The left front fender of a toy car that also stands upright as a robot. Use the upright pose: x left from the centreline, y rearward, z up from the floor.

- The body's plate takes 2.2 mm plastic screws from the front at x, z (33, 222) and (45, 221.5), on a face at y 7, and at (7, 241), on a face at y 5.4. To reach the last one, pass through a notch in the side of the top shell, inside x 16: z 237.1 to 245.1, y up to 9.05. The shell goes on after the fender, from behind, and leaves room up to y 10.4 round that screw.
- Front wheel: radius 22 about y -15.5, z 229, from x 70.5 to 78.5.
- The arm hangs between x 40 and 66 and folds down about y -6, z 178.
- A clear headlamp is glued in from inside. Its window has corners (60.3, 276.5), (73.3, 257), (72, 241) and (60.3, 250).

As a car the floor is at y -37.5. Stay inside x 88. Children lift the toy, 11 N, by one fender. We need 60,000 a year.

The fender stands well outside the body and will be used as a handle, so its struts matter most. Shell and struts are one ABS moulding with 1.9 mm walls; a glued joint there would take the whole lifting load.

The rear strut is a channel with two screws. It deepens from 6.5 mm at its inner end to 11.5 mm at the fender, where the bending of an 11 N lift on the outer edge has to pass into the shell. The front strut must fit the notch, so it is only 3.6 mm thick there. Outside the notch, ribs down to y 1 stiffen it. Its screw, 26 mm further in than the nearer rear one, keeps the fender from twisting.

The wheel arch has a radius of 26.5 mm, 4.5 mm more than the wheel. The inner wall is cut away round arm and axle.

The mould opens front to back. Webs with sloping sides under the struts give the inner wall its draft.

CAD program (build123d, mm):

```python
"""Left fender."""

import math
from bisect import bisect
from functools import cache
from build123d import *

DRAFT = 1  # degrees on walls
CORE_DRAFT, FIT_DRAFT = 0.6, 0.52  # degrees on bosses, ribs and wells, and on what fits or runs
SHUT_DRAFT = 3  # degrees on the edges of a notch through which the mould's halves shut
BODY_WALL = 1.9
SMALL, LARGE = 2.2, 2.6  # screws for plastics
PILOT = {SMALL: 1.75, LARGE: 2.05}
BOSS = {SMALL: 4.6, LARGE: 5.4}
STRUT_SCREWS = [(33, 222), (45, 221.5)]
FRONT_STRUT_SCREW = (7, 241)
FRONT_AXLE_Y = -15.5
FRONT_AXLE_Z = 229
FENDER = [(147, 75.8, 78.6, -13.5), (158, 71, 80.5, -2.5), (170, 66, 82, 7.5), (184, 60.5, 83.5, 17), (195, 56.5, 84.2, 22), (207, 54, 84.5, 26), (220, 53, 84.2, 27.5),
          (233, 52.5, 83.2, 26.5), (246, 52.2, 81, 22), (256, 52, 78.3, 17.5), (269, 52, 72.3, 9.5), (281, 52, 63.5, -2), (286, 52, 58.8, -8.5), (289.3, 52.2, 54.6, -14.3)]
FENDER_RIM, FENDER_ROOM = -16.3, (155, 284)
WHEEL_ARCH = 26.5
ARM_GAP = [(-20, 149), (-14.5, 150.5), (-5.5, 159.5, 30), (4, 171, 30), (10.5, 188, 15), (10, 217, 3), (-1, 219), (-7.5, 233.6, 2), (-20, 235)]  # y, z: the inner wall is cut away round arm and axle
ARM_GAP_PLAN = [(45, 148), (77, 148), (77.3, 160), (74, 175), (68, 195), (62, 240), (45, 240)]
LAMP = [(60.3, 276.5, 1), (73.3, 257, 4), (72, 241, 2), (60.3, 250, 5)]
LAMP_LAND = [(18.6, 243.5), (4, 257, 3), (6, 262, 8), (5.6, 271)]  # y, z: the window's outer edge ends in a land, not in a feather
LAMP_EDGE = [(70, 243), (78, 243), (78, 258), (69, 272), (62, 272)]
STRAKE = [(66, 274), (69.5, 273, 1), (76.5, 263.5, 20), (79.5, 256.5, 1), (75, 256.5)]
FRONT_STRUT = [(3.8, 237.8), (16, 237.5), (56, 243), (56, 266), (45, 248.5, 12), (16, 244.5), (3.8, 244.2)]
FRONT_STRUT_FRAME = [(16.4, 237.7), (52.4, 242.65), (52.4, 259.9), (45, 248.4, 12), (16.4, 244.4)]  # ribs round a sunk web, under the strut
REAR_STRUT = [(19.6, 214.5), (56, 219), (56, 232), (19.6, 226.5)]
FRONT_STRUT_Y = (5.4, 9)
STRUT_RIBS_Y = 1
STRUT_BOSS_Y = 10.2
REAR_STRUT_Y, REAR_STRUT_TOP = 7, [(19.6, 13.5), (56, 18.5)]  # a channel that deepens toward the fender: x, y
STRUT_WEBS = [((51.6, 53.7, 242.2, 261.8), 5.9, FENDER_RIM), ((52.6, 54.4, 218.3, 231.9), 7.5, -9)]  # they give the wall under the struts its draft: outline, from y, to y


def spot(axis, u, v, w):
    """The point w along an axis and (u, v) across it: (y, z) for x, (x, z) for y, (x, y) for z."""
    return Vector({"x": (w, u, v), "y": (u, w, v), "z": (u, v, w)}[axis])


def rect(u0, u1, v0, v1, radius=0):
    return [(u0, v0, radius), (u1, v0, radius), (u1, v1, radius), (u0, v1, radius)]


def corners(points):
    """Each corner of an outline with its radius and the directions to the corners before and after it."""
    flat = [Vector(p[0], p[1]) for p in points]
    for k, p in enumerate(points):
        yield flat[k], p[2] if len(p) > 2 else 0, (flat[k - 1] - flat[k]).normalized(), (flat[(k + 1) % len(flat)] - flat[k]).normalized()


def inset(points, by):
    """An outline moved inward; its radii follow."""
    hand = math.copysign(1, sum(a[0] * b[1] - a[1] * b[0] for a, b in zip(points, [*points[1:], points[0]])))
    moved = []
    for corner, radius, back, on in corners(points):
        first, second = Vector(back.Y, -back.X) * hand, Vector(-on.Y, on.X) * hand
        new = corner + (first + second) * (by / (1 + first.dot(second)))
        moved.append((new.X, new.Y, radius and max(radius - math.copysign(1, on.cross(back).Z * hand) * by, 0.25)))
    return moved


def outline(axis, points, w):
    """A closed wire across an axis through corners (u, v) or (u, v, radius)."""
    runs = []
    for corner, radius, back, on in corners(points):
        half = math.acos(max(back.dot(on), -1)) / 2
        run = [corner + back * (radius / math.tan(half)), corner + (back + on).normalized() * (radius / math.sin(half) - radius), corner + on * (radius / math.tan(half))] if radius else [corner]
        runs.append([spot(axis, p.X, p.Y, w) for p in run])
    edges = []
    for run, following in zip(runs, [*runs[1:], runs[0]]):
        edges += [Edge.make_three_point_arc(*run)] if len(run) > 1 else []
        edges.append(Edge.make_line(run[-1], following[0]))
    return Wire(edges)


def facets(axis, levels):
    """A ruled loft through outlines: (w, corners) for each level."""
    return Solid.make_loft([outline(axis, points, w) for w, points in levels], ruled=True)


def prism(axis, points, start, end, draft=DRAFT):
    """An outline extruded from start to end, narrowing by its draft."""
    if draft:
        return facets(axis, [(start, points), (end, inset(points, abs(end - start) * math.tan(math.radians(draft))))])
    return Solid.extrude(Face(outline(axis, points, start)), spot(axis, 0, 0, end - start))


def crowned(axis, points, start, end, edge, draft=DRAFT):
    """A drafted extrusion whose far edge is rounded off in two facets."""
    way, lean = math.copysign(1, end - start), (abs(end - start) - edge) * math.tan(math.radians(draft))
    return facets(axis, [(start, points), (end - way * edge, inset(points, lean)), (end - way * 0.3 * edge, inset(points, lean + 0.3 * edge)), (end, inset(points, lean + edge))])


def rod(axis, at, d, start, end, draft=0):
    """A round of diameter d at start, narrowing by its draft toward end."""
    plane, length = Plane(spot(axis, *at, start), z_dir=spot(axis, 0, 0, end - start)), abs(end - start)
    return Solid.make_cone(d / 2, d / 2 - length * math.tan(math.radians(draft)), length, plane) if draft else Solid.make_cylinder(d / 2, length, plane)


def turned(axis, at, profile, angle=360):
    """A profile of (radius, w) or (radius, w, corner radius) revolved about an axis."""
    plane = Plane(spot(axis, *at, 0), x_dir=spot(axis, 1, 0, 0), z_dir=spot(axis, 0, 0, 1))
    return plane * Solid.revolve(Face(outline("y", profile, 0)), angle, Axis.Z)


def boss(axis, at, size, face, root):
    """A screw boss from its free face back to the wall that it stands on."""
    return rod(axis, at, BOSS[size], face, root, -CORE_DRAFT)


def bore(axis, at, d, mouth, end, lead=0.3, draft=0):
    """A hole with a lead-in at its mouth, d across half way down."""
    way, lean = math.copysign(1, end - mouth), abs(end - mouth) / 2 * math.tan(math.radians(draft))
    return turned(axis, at, [(0, mouth), (d / 2 + lean + lead, mouth), (d / 2 + lean, mouth + way * lead), (d / 2 - lean, end), (0, end)])


def pilot(axis, at, size, mouth, end):
    """The hole in which a screw forms its thread."""
    return bore(axis, at, PILOT[size], mouth, end, 0.2, FIT_DRAFT)


def along(table, x):
    """Reads a table of (x, value) between its rows."""
    k = min(max(bisect([row[0] for row in table], x), 1), len(table) - 1)
    return table[k - 1][1] + (table[k][1] - table[k - 1][1]) * (x - table[k - 1][0]) / (table[k][0] - table[k - 1][0])


def even(rows, start, end, count):
    """Rows at steps that close up toward both ends, on curves that pass through the given ones and never overshoot them."""
    rates = [[(v - u) / (b[0] - a[0]) for u, v in zip(a, b)] for a, b in zip(rows, rows[1:])]
    slopes = [rates[0], *([2 * p * q / (p + q) if p * q > 0 else 0 for p, q in zip(a, b)] for a, b in zip(rates, rates[1:])), rates[-1]]
    for step in range(count):
        share = step / (count - 1)
        z = start + (end - start) * (share + (1 - math.cos(math.pi * share)) / 2) / 2
        k = min(max(bisect([row[0] for row in rows], z), 1), len(rows) - 1) - 1
        h = rows[k + 1][0] - rows[k][0]
        t = (z - rows[k][0]) / h
        yield [(1 + 2 * t) * (1 - t) ** 2 * a + t * (1 - t) ** 2 * h * p + t * t * (3 - 2 * t) * b + t * t * (t - 1) * h * q for a, b, p, q in zip(rows[k], rows[k + 1], slopes[k], slopes[k + 1])]


def flowing(rows, section, start, end, count=16):
    """A smooth body along z. For each row, section gives a chain of (x, y), which is rounded off and closed by a straight foot."""
    wires = []
    for row in even(rows, start, end, count):
        chain = [Vector(x, y, row[0]) for x, y in section(*row)]
        knots = [chain[0], *[(a + b) / 2 for a, b in zip(chain[1:-2], chain[2:-1])], chain[-1]]
        wires.append(Wire([*[Edge.make_bezier(a, corner, b) for a, corner, b in zip(knots, chain[1:], knots[1:])], Edge.make_line(chain[-1], chain[0])]))
    return Solid.make_loft(wires)


def common(first, *others):
    for other in others:
        first = (first & other).solids().sort_by(SortBy.VOLUME)[-1]
    return first


def join(*solids):
    add(list(solids))


def cut(*solids):
    add(list(solids), mode=Mode.SUBTRACT)


@cache
def fender(wall=0):
    def section(z, inner, outer, top):
        slopes = [along([(row[0], row[k]) for row in FENDER], z + 4) - along([(row[0], row[k]) for row in FENDER], z - 4) for k in (1, 2, 3)]
        inner, outer, top = (value + way * wall * math.hypot(1, slope / 8) for value, way, slope in zip((inner, outer, top), (1, -1, -1), slopes))
        wide, high, foot = outer - inner, top - FENDER_RIM, FENDER_RIM - wall
        lean = min(0.025 * high, 0.2 * wide)
        return [(inner, foot), (inner + 0.8 * lean, top - 0.2 * high), (inner + lean + 0.01 * wide, top), (inner + 0.55 * wide, top - 0.02 * high), (outer - 0.07 * wide - lean / 2, top - 0.32 * high), (outer, foot)]

    return flowing(FENDER, section, *(FENDER_ROOM if wall else (FENDER[0][0], FENDER[-1][0])), 17)


def rear_strut(wall=0):
    """The strut, or with a wall the room under it."""
    ends = [(x, along(REAR_STRUT_TOP, x) - wall) for x in (15, 60)]
    return common(prism("y", inset(REAR_STRUT, wall), REAR_STRUT_Y - wall, 20), prism("z", [(15, 0), (51.5 if wall else 60, 0), (51.3 if wall else 60, along(ends, 51.3 if wall else 60)), ends[0]], 210, 240, 0))


@cache
def make_fender_left():
    with BuildPart() as wing:
        join(fender(), prism("y", STRAKE, FENDER_RIM, -9.5, 6))
        join(crowned("y", FRONT_STRUT, *FRONT_STRUT_Y, 1), prism("y", FRONT_STRUT_FRAME, FRONT_STRUT_Y[0], STRUT_RIBS_Y), rear_strut().cut(rear_strut(BODY_WALL)))
        for (x0, x1, z0, z1), top, foot in STRUT_WEBS:
            spread = (top - foot) * math.tan(math.radians(SHUT_DRAFT))
            join(facets("y", [(top, rect(x0, x1, z0, z1)), (foot, rect(x0 + (top - foot) * 0.011, x1, z0 - spread, z1 + spread))]))
        cut(fender(BODY_WALL), prism("y", inset(FRONT_STRUT_FRAME, 1.6), STRUT_RIBS_Y, FRONT_STRUT_Y[1] - BODY_WALL))
        cut(rod("x", (FRONT_AXLE_Y, FRONT_AXLE_Z), 2 * WHEEL_ARCH, 66, 95))
        cut(common(prism("x", ARM_GAP, 45, 90, 0), prism("y", ARM_GAP_PLAN, -25, 30, 0)).cut(prism("y", REAR_STRUT, REAR_STRUT_Y, 20, 0)))
        cut(prism("y", LAMP, -12, 30, -DRAFT), common(prism("x", [*LAMP_LAND, (30, LAMP_LAND[-1][1]), (30, LAMP_LAND[0][1])], 60, 80, 0), prism("y", LAMP_EDGE, 0, 25, 0)))
        join(boss("y", FRONT_STRUT_SCREW, SMALL, STRUT_BOSS_Y, FRONT_STRUT_Y[1] - 0.5), *[common(boss("y", at, SMALL, REAR_STRUT_Y, 19), rear_strut()) for at in STRUT_SCREWS])
        cut(pilot("y", FRONT_STRUT_SCREW, SMALL, FRONT_STRUT_Y[0], STRUT_BOSS_Y), *[pilot("y", at, SMALL, REAR_STRUT_Y, REAR_STRUT_Y + 7) for at in STRUT_SCREWS])
    return wing.part


result = make_fender_left()
```
